Kitchen shears need their upper blade, which is also the lever for the fingers. Positions are in mm from the pivot axis, shut, x to the tips and y up. The inner face is z = 0 and the blade lies behind it.

- Holds a pivot bolt against turning: 7.93 round, flats 7.0 apart facing along x, reaching 2.5 behind z = 0.
- Seats a 15 mm disc spring on its back, 150 N.
- Cuts against a toothed edge through (21, 11.6), (31, 21.2), (55, 37.2) and (70, 48.5). Bone is held near (21, 11.6).
- Cracks nuts against a jaw from (-25, -1.5) to (-48, -6.4).
- Cuts wire against an arch with its crown at (-53.5, -10.9).
- Anchors a plastic finger handle behind x = -7, whose upper bar lies between y = -14 and -23.
- Takes 150 N at x = -90 without yielding.
- Dishwasher; 200,000 a year.

The blade needs a lasting edge and a stiff lever, so it is stainless 420, blanked from 3 mm strip, hardened and ground to 2.8 mm. The bolt's hole is 8 mm round with flats 7.2 mm apart, shaved to size. The 0.2 mm of room lets every bolt in, while the round part centres it.

The edge is plain and hollowed opposite the bone, so that the two edges close on it. The inner face is bowed by 0.15 mm to keep contact at the crossing.

Behind the pivot come a concave jaw with 0.7 mm teeth and a notched tab. The tab overlaps the arch by 0.5 mm when shut, and a 25 degree lead-in lets the two ride onto each other.

The tang has a lobe that locks it in the plastic, and runs on to x = -88 under the fingers. Its slimmest section is 4.2 mm deep: 150 x 30 / (2.8 x 4.2² / 6) = 550 MPa, well below yield.

The part in CadQuery (millimetres):

```python
"""Rear blade."""

import math
import cadquery as cq

BLADE_T = 2.8  # ground from 3 mm strip
CORNER_R = 0.5
EDGE_STOCK = 0.3  # the blank stands this far beyond the ground edge
EDGE_ANGLE, WIDE_ANGLE, WIDE_LAND = 60, 14, 0.8  # edge bevel, wide bevel and its height at the edge
JAW_TEETH, JAW_DEPTH = 7, 0.7
BOW = 0.15
REAR_BOW = ((30, 29.5), 52)
LEAD_DEPTH, LEAD_ANGLE = 0.6, 25  # on the tab's inner face, so that it rides onto the arch it cuts against
REAR_EDGE = [(14, -1.8), (20, 0), (25.8, 3.2), (31, 7.7), (36, 12.5), (54, 27), (70, 44),
             (79, 55.3)]  # hollow opposite the bone notch
REAR_WIDE = [(27, -6), (34, 5.5), (44, 16.5), (56, 27.8), (70.5, 43.5), (80, 55.3)]
REAR_ARCH = [(-49.6, -7), (-51.6, -9.6), (-53.3, -10.4), (-55, -9.6), (-57, -7)]
REAR_LEAD = [(-46.5, -8.2), (-60, -8.2)]
REAR_BEVELS = [(REAR_WIDE, WIDE_LAND, WIDE_ANGLE), (REAR_EDGE, 0, EDGE_ANGLE), (REAR_ARCH, 0, EDGE_ANGLE)]
REAR_TIP = (77.5, 53.3)
REAR_SPINE = [(70, 51.2), (63, 49.2), (59.3, 47.7), (56, 45), (49.7, 38.8), (36.3, 28.8), (20, 20.9), (6, 16.5), (-3, 14.6), (-9, 11.5),
              (-13.5, 4), (-14.7, -3), (-14.5, -6.8)]
REAR_COLLAR = (-20, -7.8)
LOWER_JAW = [(-24.4, -9.5), (-35.5, -12.6), (-47.3, -12.6)]
REAR_TAB_FOOT = (-48, -12.1)
REAR_TAB = [[(-48, -8.3)], [(-50.7, -8.3)], [(-53.3, -10.1), (-55.9, -8.3)], [(-58.4, -8.3)],
            [(-58.5, -12.5), (-59, -14.5), (-59.8, -16.2)]]  # with a notch
REAR_TAIL = [[(-88, -15.6)], [(-88, -20.5)]]  # runs on under the fingers
REAR_TANG = [(-72, -20.7), (-58, -20.4), (-48, -20.5), (-42.5, -23), (-39.5, -25), (-36.5, -23), (-33, -20.6), (-27, -19.6), (-20, -18.9),
             (-12, -16.9), (-6, -14.4), (2, -11), (8, -6)]  # a lobe locks it in the handle
BORE = 8
FLATS = 7.2


def outline_of(runs):
    """A blank's outline."""
    line = cq.Workplane("XY").moveTo(*runs[-1][-1])
    for run in runs:
        line = line.spline(run, includeCurrent=True) if len(run) > 1 else line.lineTo(*run[0])
    return line.close()


def jaw(arc):
    """Wavy nutcracker teeth along an arc."""
    line, steps = cq.Edge.makeThreePointArc(*[cq.Vector(*p) for p in arc]), 2 * JAW_TEETH
    points = []
    for k in range(steps + 1):
        point, along = line.positionAt(k / steps), line.tangentAt(k / steps)
        height = JAW_DEPTH / 2 * (-1) ** k
        points.append((point.x - along.y * height, point.y + along.x * height))
    return points


def rear_outline():
    edge = [(x + EDGE_STOCK / 2, y - EDGE_STOCK) for x, y in REAR_EDGE[:-1]]
    return outline_of([REAR_SPINE, [REAR_COLLAR, *jaw(LOWER_JAW)[:-1], REAR_TAB_FOOT], *REAR_TAB, *REAR_TAIL, [*REAR_TANG, *edge, REAR_TIP]])


def bevel(line, z, angle):
    """What the wheel takes away left of a line, rising from z at that angle."""
    path, rise = cq.Edge.makeSpline([cq.Vector(x, y, z) for x, y in line]), BLADE_T + 0.2 - z
    slope = math.tan(math.radians(angle))
    along = path.tangentAt(0)
    return (
        cq.Workplane(cq.Plane(origin=path.positionAt(0), xDir=cq.Vector(-along.y, along.x, 0), normal=along))
        .polyline([(-0.8, -0.8 * slope), (rise / slope, rise), (-0.8, rise)])
        .close()
        .sweep(cq.Workplane(obj=path))
    )


def hollow(centre, rim):
    """What the bow takes off an inner face that looks up, run out past its rim."""
    top = -BOW * (1 - 1.2 ** 2)
    return (
        cq.Workplane("XZ", origin=(*centre, 0))
        .moveTo(-1, -BOW)
        .lineTo(0, -BOW, forConstruction=True)
        .tangentArcPoint((1.2 * rim, top), relative=False)
        .lineTo(0, top)
        .close()
        .revolve(360, (0, 0), (0, 1))
    )


def keyed_hole():
    # takes the bolt's flats
    return cq.Sketch().circle(BORE / 2).rect(FLATS, BORE + 1, mode="i")


def rear_plate():
    """The blank, with its corners rounded and the bolt's hole."""
    hole = cq.Workplane("XY").placeSketch(keyed_hole()).extrude(-BLADE_T)
    return rear_outline().extrude(-BLADE_T).edges("|Z").fillet(CORNER_R).cut(hole)


def make_rear_blade():
    blade = rear_plate()
    for line, z, angle in REAR_BEVELS:
        blade = blade.cut(bevel(line, z, angle).mirror("XY"))
    blade = blade.cut(bevel(REAR_LEAD, BLADE_T - LEAD_DEPTH, LEAD_ANGLE).translate((0, 0, -BLADE_T)))
    return blade.cut(hollow(*REAR_BOW))


result = make_rear_blade()
```
